In the lift linkage of a mower's cutting deck, an electric actuator pushes on the end of a 20 mm round steel bar, and this part joins the two. The actuator's rod ends in an eye 20 mm wide and 22 mm across, which turns on a steel sleeve 21.4 mm long with an 18 mm flange. An M8 screw goes through the sleeve, parallel to the bar, into a thread in the bar's end. The rod leaves the eye at a right angle to the screw and swings a few degrees; the crank that carries the bar turns by 30. Peak force is 2.5 kN, in both rain and dust. Yearly need: 1,000.

The eye needs a cheek on each side and a free way out for the rod. A U of 3 mm S235 does both. It is cut by laser, folded twice and welded to the bar's end.

The cheeks stand 21.4 mm apart, the sleeve's own length, so the screw clamps them onto the sleeve and only the eye turns. Each cheek is 25 mm wide, rounded about an 8.5 mm hole. The back's inner face lies 15 mm from the pin, 4 mm clear of the eye.

The fork has a limit. If the outer cheek had to carry half the force alone, 1.25 kN at a 24 mm lever would bend the 3 mm back far past yield. The load must run through the clamped pile of sleeve, inner cheek and bar, so the screw has to be tight and secured with thread lock.

The part in build123d (millimetres):

```python
"""Actuator fork. The pin's axis is y."""

from math import radians, sin, tan
from build123d import *

PIVOT_PLAY = 0.4
EYE = 20
SLEEVE_FLANGE = 1
SLEEVE_LENGTH = SLEEVE_FLANGE + EYE + PIVOT_PLAY
FORK_T, FORK_WIDTH, FORK_BACK = 3, 25, 18


def rounded(corners):
    """A face from corners (x, y) or (x, y, radius)."""
    points, ends, edges = [Vector(*c[:2]) for c in corners], [], []
    for k, point in enumerate(points):
        radius = corners[k][2] if len(corners[k]) > 2 else 0
        back, ahead = (points[k - 1] - point).normalized(), (points[(k + 1) % len(points)] - point).normalized()
        half = radians(back.get_angle(ahead)) / 2
        ends.append((point + back * radius / tan(half), point + ahead * radius / tan(half)))
        if radius:
            edges.append(Edge.make_three_point_arc(ends[k][0], point + (back + ahead).normalized() * radius * (1 / sin(half) - 1), ends[k][1]))
    edges += [Edge.make_line(ends[k - 1][1], ends[k][0]) for k in range(len(ends))]
    face = Face(Wire(edges))
    return face if face.normal_at().Z > 0 else -face


def strip(points, thickness, radius):
    """The section of a bent sheet that lies to the left of the line through the points."""
    points = [Vector(*p) for p in points]
    lefts = [Vector(0, 0, 1).cross(b - a).normalized() for a, b in zip(points, points[1:])]
    near, far = [], []
    for point, before, after in zip(points, [lefts[0], *lefts], [*lefts, lefts[-1]]):
        turn = before.cross(after).Z
        radii = (0, 0) if abs(turn) < 1e-9 else (radius + thickness, radius) if turn > 0 else (radius, radius + thickness)
        other = point + (before + after) * thickness / (1 + before.dot(after))
        near.append((point.X, point.Y, radii[0]))
        far.append((other.X, other.Y, radii[1]))
    return rounded(near + far[::-1])


half, nose = SLEEVE_LENGTH / 2 + FORK_T, FORK_WIDTH / 2
with BuildPart() as part:
    extrude(strip([(nose, half), (-FORK_BACK, half), (-FORK_BACK, -half), (nose, -half)], FORK_T, FORK_T), amount=nose, both=True)
    with BuildSketch(Plane.XZ):
        with Locations((-FORK_BACK, 0)):
            SlotCenterToCenter(2 * FORK_BACK, FORK_WIDTH)
        Circle(4.25, mode=Mode.SUBTRACT)
    extrude(amount=half, both=True, mode=Mode.INTERSECT)

result = part.part
```
